- Housing of a four-jaw air gripper; 1,000 a year. Datum: centre of the top face, depths downward.
- Four radial pistons at 90°, depth 21, with 12 mm seals. Backs 5.7 from the axis, stroke 4.1 outward; one air supply.
- Four fingers, 8 wide, on 3 x 17 dowels at radius 12.5, depth 38. Eye radius 3.3.
- Finger stops: open at radius 16.7, depth 27.4 to 29; closed at radius 12.1, depth 48.6.
- Return springs, 5 mm outside, depth 44.5, inner ends at radius 3.3.
- Hollow shank on the axis: M8 x 1, 14.8 long, 12 mm shoulder on top, O-ring 1.5 thick under its end, squeezed 20%.
- Alternative mount: 10 mm deep flat bar, two M4 screws 16 apart, depth 5.
- Loads: 8 bar; 8.2 N m at the shank.
- Light: it rides on a robot arm.

The pistons and fingers ask for four equal arms, so I make a cross, 35 mm each way and 49 high, milled from square 6061-T6 bar and anodised. The arms are 17 wide: that suits the dowels, leaves 2.5 mm beside each 12 mm bore and gives 4.4 mm cheeks beside an 8.2 mm slot. Front and rear arms start 13.5 down, so the flat bar has a clear face.

The bores end on flat floors 5.5 from the axis, 0.2 behind the pistons, and two crossing 6 mm passages join them. Each mouth opens to 12.8 with a 30° lead, to keep the slot's edges off the seal.

The slot has two floors, which are the finger's stops, and a deeper pocket for the eye. Pin holes are 3.02 in one cheek and 2.98 in the other, so the dowel slides in and grips only at the end. The port is 16 deep with a flat floor, leaving 1.2 mm for the O-ring.

The model, in CadQuery:

```python
"""Body."""

import cadquery as cq
from math import cos, radians, sin, tan

BODY_W = 35
BODY_T = 17
BODY_H = 49
BOSS_DEPTH = 13.5  # the rear boss is like the front one
BOSS_CORNER_R = 1
BOSS_ROOT_R = 1.5
ARM_END_R = 3
ARM_CHAMFER = 1
CHAMFER_RUN_OUT = 1.2  # the chamfer follows a corner this much lower, and so fades out round the arm's end
EDGE_BREAK = 0.3
TOP_CHAMFER = 0.5  # round the top face and the mounting holes
MOUNT_D = 4.5  # clearance for M4, ISO 273
MOUNT_PITCH = 16
MOUNT_DEPTH = 5
NOTCH_DEPTH = 10
NOTCH_H = 3.6
NOTCH_Y = 7.2
NOTCH_X = 5.5
BORE_D = 12
BORE_DEPTH = 21
BORE_FLOOR = 5.5  # from the centre; it stops a piston before its seal can reach the next bore
PASSAGE_D = 6  # joins the floors of opposite bores
MOUTH_D = 12.8  # wider than the seal's lip where the slot breaks in, so that the slot's edges can't cut it
LEAD_ANGLE = 30  # from the mouth into the bore
PIVOT_R = 12.5
PIVOT_DEPTH = 38
PIN_D = 3  # hardened dowel, m6
PIN_ENTRY_D = 3.02  # reamed: the dowel slides through this cheek and the eye, and so lines the finger up
PIN_SEAT_D = 2.98  # reamed in line with it: only the far cheek grips the dowel
PIN_ENTRY = {"right": (0, -1, 0), "rear": (1, 0, 0), "left": (0, -1, 0), "front": (1, 0, 0)}  # the side that each dowel comes from
SLOT_W = 8.2
POCKET_FLOOR = 9  # from the centre; the eye is pushed against it for pinning, 0.2 past its place
POCKET_ABOVE = 9  # from the pivot
POCKET_BELOW = 9.6  # from the pivot; what is left under it is the closed stop
POCKET_R = 2.2
PORT_D = 8  # M8 x 1 for the shank
PORT_THREAD = 14
PORT_DEPTH = 16  # to the flat floor on which the shank's O-ring lies
FINE_PITCH = 1
INNER_X = 2  # inner face below the eye
WAIST_X = 4.2  # inner face above the eye: it lies on the slot's floor when open, and leaves the bore its length
CRANK_ANGLE = 14
HEEL_Z, HEEL_R = -12, 3  # meets the closed stop
SWING = 13.5  # the pads close from 47 to 26, for parts of 30 to 45
SPRING_BELOW = 6.5  # from the pivot
SPRING_SEAT_D = 5.4
SEAT_MOUTH_D = 6
CORE_SEAT = 3.3  # floor of the seat in the body, from the centre
AIRWAY_D = 2.5
ARMS = {"right": 0, "rear": 90, "left": 180, "front": 270}


def swung(x, z):
    """Where a point of the finger lies, from the pivot, when the finger is closed."""
    a = radians(SWING)
    return x * cos(a) + z * sin(a), z * cos(a) - x * sin(a)


OPEN_STOP = PIVOT_R + WAIST_X
CLOSED_STOP = PIVOT_R + swung(INNER_X + HEEL_R, HEEL_Z + HEEL_R * tan(radians(45 - CRANK_ANGLE / 2)))[0] - HEEL_R
LEAD_L = (MOUTH_D - BORE_D) / 2 / tan(radians(LEAD_ANGLE))


def arm_outline(height, radius):
    """Two opposite arms seen from the side: square above, round at the lower ends."""
    return (
        cq.Sketch()
        .push([(0, -height / 2)])
        .rect(BODY_W, height)
        .reset()
        .vertices("<Y")
        .fillet(radius)
        .reset()
    )


def arm_pair():
    """Two opposite arms at full height, with their long chamfers."""
    trim = cq.Workplane("XZ").placeSketch(arm_outline(BODY_H, ARM_END_R)).extrude(BODY_T, both=True)
    return (
        cq.Workplane("XZ")
        .placeSketch(arm_outline(BODY_H + CHAMFER_RUN_OUT, ARM_END_R + ARM_CHAMFER / 2))
        .extrude(BODY_T / 2, both=True)
        .faces("|Y")
        .edges("not >Z")
        .chamfer(ARM_CHAMFER)
        .intersect(trim)
    )


def bosses():
    """The front and rear arms, which begin lower than the plate and blend into it."""
    boss = (
        cq.Workplane("XZ")
        .center(0, -BOSS_DEPTH - BODY_H / 2)
        .rect(BODY_T, BODY_H)
        .extrude(BODY_W / 2, both=True)
        .edges("|Y and >Z")
        .fillet(BOSS_CORNER_R)
    )
    reach = BODY_T / 2 + 1
    roots = cq.selectors.BoxSelector((-reach, -reach, -2 * BODY_H), (reach, reach, 0), boundingbox=True)
    return (
        cq.Workplane("XY")
        .rect(BODY_W, BODY_T)
        .extrude(-2 * BODY_H)
        .union(boss)
        .edges(roots)
        .fillet(BOSS_ROOT_R)
    )


def on_end(angle, out, z):
    """Workplane seen on the end of an arm: x across, y up, z outward from the centre."""
    a = radians(angle)
    return cq.Workplane(cq.Plane((out * cos(a), out * sin(a), z), (-sin(a), cos(a), 0), (cos(a), sin(a), 0)))


# The full cross with stock in its corners, trimmed to the plate and its blended bosses
arms = arm_pair()
stock = cq.Workplane("XY").rect(BODY_T + 4 * BOSS_ROOT_R, BODY_T + 2 * BOSS_ROOT_R).extrude(-BODY_H)
body = arms.union(arms.rotate((0, 0, 0), (0, 0, 1), 90)).union(stock).intersect(bosses())

# Chamfers round the top face and along the bosses' upper edges
body = body.faces(">Z").edges().chamfer(TOP_CHAMFER)
body = body.cut(
    cq.Workplane("YZ")
    .center(0, -BOSS_DEPTH)
    .rarray(BODY_W, 1, 2, 1)
    .polygon(4, 2 * EDGE_BREAK)
    .extrude(BODY_T / 2, both=True)
)

pocket = cq.Sketch().rect(SLOT_W, POCKET_ABOVE + POCKET_BELOW).vertices().fillet(POCKET_R).reset()
lead = cq.Solid.makeCone(BORE_D / 2, MOUTH_D / 2, LEAD_L)

for side, angle in ARMS.items():
    # Finger slot: its upper floor is the open stop, its lower floor the closed stop
    for floor, top in ((OPEN_STOP, BORE_DEPTH), (CLOSED_STOP, PIVOT_DEPTH)):
        body = body.cut(on_end(angle, floor, -top - BODY_H / 2).rect(SLOT_W, BODY_H).extrude(BODY_W / 2))
    body = body.cut(
        on_end(angle, BODY_W / 2 - EDGE_BREAK, -BORE_DEPTH - BODY_H / 2)
        .rect(SLOT_W, BODY_H)
        .workplane(offset=2 * EDGE_BREAK)
        .rect(SLOT_W + 4 * EDGE_BREAK, BODY_H + 4 * EDGE_BREAK)
        .loft()
    )
    body = body.cut(
        on_end(angle, POCKET_FLOOR, -PIVOT_DEPTH + (POCKET_ABOVE - POCKET_BELOW) / 2)
        .placeSketch(pocket)
        .extrude(BODY_W / 2)
    )
    # Spring seat
    body = body.copyWorkplane(on_end(angle, POCKET_FLOOR, -PIVOT_DEPTH - SPRING_BELOW)).cskHole(
        SPRING_SEAT_D, SEAT_MOUTH_D, 90, depth=POCKET_FLOOR - CORE_SEAT
    )
    # Blind bore for the piston, its mouth, and the lead-in for the seal
    body = body.cut(on_end(angle, BORE_FLOOR, -BORE_DEPTH).circle(BORE_D / 2).extrude(BODY_W / 2))
    body = body.copyWorkplane(on_end(angle, BODY_W / 2, -BORE_DEPTH)).cskHole(
        MOUTH_D, MOUTH_D + 2 * EDGE_BREAK, 90, depth=BODY_W / 2 - OPEN_STOP
    )
    body = body.cut(cq.Workplane(obj=lead.moved(on_end(angle, OPEN_STOP - LEAD_L, -BORE_DEPTH).plane.location)))
    # Pin hole: a slip fit in the first cheek, tight in the far one
    pivot, entry = on_end(angle, PIVOT_R, -PIVOT_DEPTH).plane.origin, cq.Vector(*PIN_ENTRY[side])
    for way, d in ((entry, PIN_ENTRY_D), (entry * -1, PIN_SEAT_D)):
        cheek = cq.Workplane(cq.Plane(pivot + way * (BODY_T / 2), xDir=(0, 0, 1), normal=way))
        body = body.copyWorkplane(cheek).cskHole(d, PIN_D + 2 * EDGE_BREAK, 90, depth=BODY_T / 2)

# The two crossing air passages
for plane in ("XZ", "YZ"):
    body = body.cut(
        cq.Workplane(plane).center(0, -BORE_DEPTH).circle(PASSAGE_D / 2).extrude(BODY_T / 2, both=True)
    )

# Port for the shank, with a flat floor and an airway into the crossing
top_plane = cq.Workplane("XY")
body = body.copyWorkplane(top_plane).cskHole(PORT_D, PORT_D + 2 * EDGE_BREAK, 90, depth=PORT_THREAD)
body = body.copyWorkplane(top_plane).hole(PORT_D - FINE_PITCH, PORT_DEPTH)
body = body.copyWorkplane(top_plane).hole(AIRWAY_D, BORE_DEPTH)

# Mounting holes
for side in ("front", "rear"):
    body = (
        body.copyWorkplane(on_end(ARMS[side], BODY_T / 2, -MOUNT_DEPTH))
        .rarray(MOUNT_PITCH, 1, 2, 1)
        .cskHole(MOUNT_D, MOUNT_D + 2 * TOP_CHAMFER, 90, depth=BODY_T / 2)
    )

# Notch in the rear right edge
body = body.cut(
    cq.Workplane("XZ", origin=(BODY_W / 2, BODY_T / 2, -NOTCH_DEPTH - NOTCH_H / 2))
    .slot2D(2 * NOTCH_X, NOTCH_H)
    .extrude(NOTCH_Y)
)

result = body
```
